Here a finger's soft air tube ends, in a glove that curls and opens the hand with air at up to +150 and -60 kPa. The tube arrives 0.7 mm ahead of the last ring's middle, 11.6 mm outside and 10 mm inside, and the end must anchor itself in a rigid cap whose chamber is 13.35 mm wide and runs from 3.5 to 5.5 mm ahead of that middle, behind it an 11.6 mm opening. It pushes the cap forward with 24 N and pulls it back with up to 16 N (10 from the vacuum and 6 from its stretched folds), must never leak, and is needed 100,000 times a year.

The surest seal is no second part, so the end is blown shut in one piece with the tube, in the same soft olefin elastomer of 80 Shore A. Its one joint is the weld across the front, where the mould pinches the parison shut. That is trimmed flush, as only 0.15 mm is free ahead of it, and is tried for leaks on the bench.

To pull as well as push, it swells into a bead 13.2 mm across and 1.7 mm long, which leaves 0.15 mm to the chamber at each end. Its flat front, 11.8 mm across, bears on the cap. Behind it, a shoulder 0.8 mm high catches on the edge of the opening. If only the upper half of that ring carries, it projects about 16 mm², and 16 N presses it with 1.0 MPa once its rounded edge has flattened.

The bead's wall is 0.6 mm and the neck's 0.8. Its outer corners have a radius of 0.7 mm, which the melt can follow as it blows out. How firmly so soft a shoulder holds is to be tested; I estimate about 30 N.

CAD program (CadQuery, mm):

```python
"""Bellows nose. Pushes on the cap's front wall, and under vacuum pulls on the shoulder behind it; y = 0 at the last ring's middle."""

import cadquery as cq

PLAY = 0.15
ROOT_D = 11.6
NECK_WALL = 0.8
ROOT_WALL = 0.6
HIDDEN_CUT = 0.7  # the tube is drawn in lengths, and this one starts so far ahead of the last ring's middle
NOSE_D, NOSE_R = 13.2, 0.7  # the bead that shuts a tube's tip
BORE_D = ROOT_D - 2 * NECK_WALL
RING_W = 7
CAP_NOSE = 6.8
CAP_WALL = 1.3


def nose(inset=0, neck=ROOT_D):
    """The bead that shuts a tube, ahead of the last ring's middle, with the neck behind it."""
    back, front, r = RING_W / 2 + PLAY + inset, CAP_NOSE - CAP_WALL - PLAY - inset, NOSE_D / 2 - inset
    bead = (
        cq.Workplane("ZX", origin=(0, back, 0))
        .circle(r)
        .extrude(front - back)
        .edges("%CIRCLE")
        .fillet(NOSE_R - inset)
    )
    tube = cq.Workplane("ZX", origin=(0, HIDDEN_CUT, 0)).circle(neck / 2).extrude(back - HIDDEN_CUT)
    return bead.union(tube)


outside, inside = nose(), nose(ROOT_WALL, BORE_D)

result = outside.cut(inside)
```
